Each leg of a wooden surveying tripod has a batten that slides between two round rails. This part sits on one face of the batten's upper end and keeps that end from leaving the rails toward the other side. We need 7,500 a year.

Measured from the batten's end and middle:
- Batten: ash, 60 mm wide, 24 mm thick. Each edge has a groove of 25.4 mm diameter along it, in which a rail lies.
- Rails: ash, 24 mm diameter, centres 38 mm to each side, in the batten's mid-plane.
- A travel stop covers the opposite face and half of the end. Its screws enter 54 mm down.
- Closed, the leg's socket meets anything 4 mm above the end. Fully drawn out, the clamp begins 75 mm below it.
- Load: a sideways pull of 20 N at the foot, 860 mm below the clamp, held over 95 mm of overlap, gives about 180 N here.
- It slides on painted wood, wet or dusty, from −20 to 50 °C.

A plate that reaches over both rails does the job. I mould it in PA6-GF30, which slides on paint without grease and is stiff enough at 4 mm.

It is 82 mm wide, so it passes each rail's crown by 3 mm, and 42 mm long, well short of the clamp. Beyond the batten's edges its inner face is relieved by 0.25 mm, because the rails' crowns lie level with the batten's face and would otherwise rub all the time.

Two countersunk holes for 4 mm wood screws stand 22 mm down, clear of the stop's. The worst bending is there: 90 N × 28 mm over a section of about 34 × 4 mm makes 28 MPa, which the material carries easily. A 3 mm lip, 48 mm wide, hooks over half of the batten's end, so that knocks on closing do not fall on the screws.

The part in build123d (millimetres):

```python
"""Leg guide. x and y count from the batten's middle, z upward from the leg's hinge, so that the batten's end lies at z = -338."""

from math import radians, sin, tan
from typing import NamedTuple
from build123d import *

SLIDER_W = 60
SLIDER_T = 24
SLIDER_TOP = -338
STOP_W = 82
STOP_T = 4
GUIDE_L = 38
GUIDE_SCREW = -360
SLIDER_SCREW_X = 10
EY = Vector(0, 1, 0)
EZ = Vector(0, 0, 1)


def outline(*corners):
    """A face through corners (u, v); a third number rounds the corner, or chamfers it if negative."""
    points, edges, ends = [Vector(*c[:2]) for c in corners], [], []
    for k, corner in enumerate(corners):
        at, size = points[k], corner[2] if len(corner) > 2 else 0
        back, on = (points[k - 1] - at).normalized(), (points[(k + 1) % len(points)] - at).normalized()
        half = radians(back.get_angle(on)) / 2
        reach = size / tan(half) if size > 0 else -size
        ends.append((at + back * reach, at + on * reach, at + (back + on).normalized() * (size / sin(half) - size) if size > 0 else None))
    for k, (start, end, middle) in enumerate(ends):
        if middle is not None:
            edges.append(Edge.make_three_point_arc(start, middle, end))
        elif (end - start).length > 1e-6:
            edges.append(Edge.make_line(start, end))
        if ((following := ends[(k + 1) % len(ends)][0]) - end).length > 1e-6:
            edges.append(Edge.make_line(end, following))
    return upward(Face(Wire(edges)))


def upward(face):
    return face if face.normal_at().Z > 0 else Face(Wire([edge.reversed() for edge in reversed(face.outer_wire().order_edges())]))


def oblong(w, h, r=0, at=(0, 0)):
    return outline(*[(at[0] + u * w / 2, at[1] + v * h / 2, r) for u, v in ((1, 1), (-1, 1), (-1, -1), (1, -1))])


def prism(sketch, start, end, draft=0, along="z"):
    """The sketch, lying at start, drawn to end and leaning in by the draft. Its axes are x y, y z or x z."""
    plane, sign = {"z": (Plane.XY, 1), "x": (Plane.YZ, 1), "y": (Plane.XZ, -1)}[along]
    length, rim = abs(end - start), sketch.edges()
    if draft and len(rim) == 1:
        solid = Pos(rim[0].arc_center) * Solid.make_cone(rim[0].radius, rim[0].radius - length * tan(radians(draft)), length)
    else:
        solid = Solid.extrude_taper(sketch, EZ * length, draft) if draft else Solid.extrude(sketch, EZ * length)
    return plane.location * Pos(0, 0, sign * start) * (solid if sign * (end - start) > 0 else solid.mirror(Plane.XY))


def pad(sketch, start, end, draft=0, along="z"):
    add(prism(sketch, start, end, draft, along))


def pocket(sketch, start, end, draft=0, along="z"):
    add(prism(sketch, start, end, draft, along), mode=Mode.SUBTRACT)


def revolved(*corners):
    """Corners (diameter, z) revolved about z."""
    return Solid.revolve(Plane.XZ.location * outline(*[(d / 2, *rest) for d, *rest in corners]), 360, Axis.Z)


def aimed(at, way):
    return Plane(origin=at, z_dir=way).location


class Bore(NamedTuple):
    """A drilled hole, as deep as its full diameter goes."""
    at: tuple
    way: Vector
    d: float
    depth: float
    tap: float = 0
    tap_depth: float = 0
    sink: float = 0
    ream: bool = False
    pitch: float = 0


def drill(holes):
    cuts = []
    for h in holes:
        mouth = [(h.sink + 1, -0.5), (h.d, (h.sink - h.d) / 2)] if h.sink else [(h.tap or h.d, -0.5)]
        thread = [(h.tap, h.tap_depth), (h.d, h.tap_depth)] if h.tap else []
        cuts.append(aimed(h.at, h.way) * revolved((0, -0.5), *mouth, *thread, (h.d, h.depth + 0.3 * h.d * h.ream), (0, h.depth + 0.3 * h.d)))
    add(cuts, mode=Mode.SUBTRACT)


length = GUIDE_L
screw_z = GUIDE_SCREW

inner, top = SLIDER_T / 2, SLIDER_TOP + STOP_T
with BuildPart() as cheek:
    pad(oblong(STOP_W, length + STOP_T, 3, (0, top - (length + STOP_T) / 2)), inner, inner + STOP_T, 1, "y")
    for side in (-1, 1):
        pocket(oblong(20, 200, 0, (side * (SLIDER_W / 2 + 10), SLIDER_TOP)), inner, inner + 0.25, along="y")
    pad(oblong(48, STOP_T - 1, 1, (0, SLIDER_TOP + (STOP_T - 1) / 2)), inner, 0.5, 0.6, "y")
    drill([Bore((x, inner + STOP_T, screw_z), -EY, 4.3, STOP_T, sink=8.2) for x in (-SLIDER_SCREW_X, SLIDER_SCREW_X)])

result = cheek.part
```
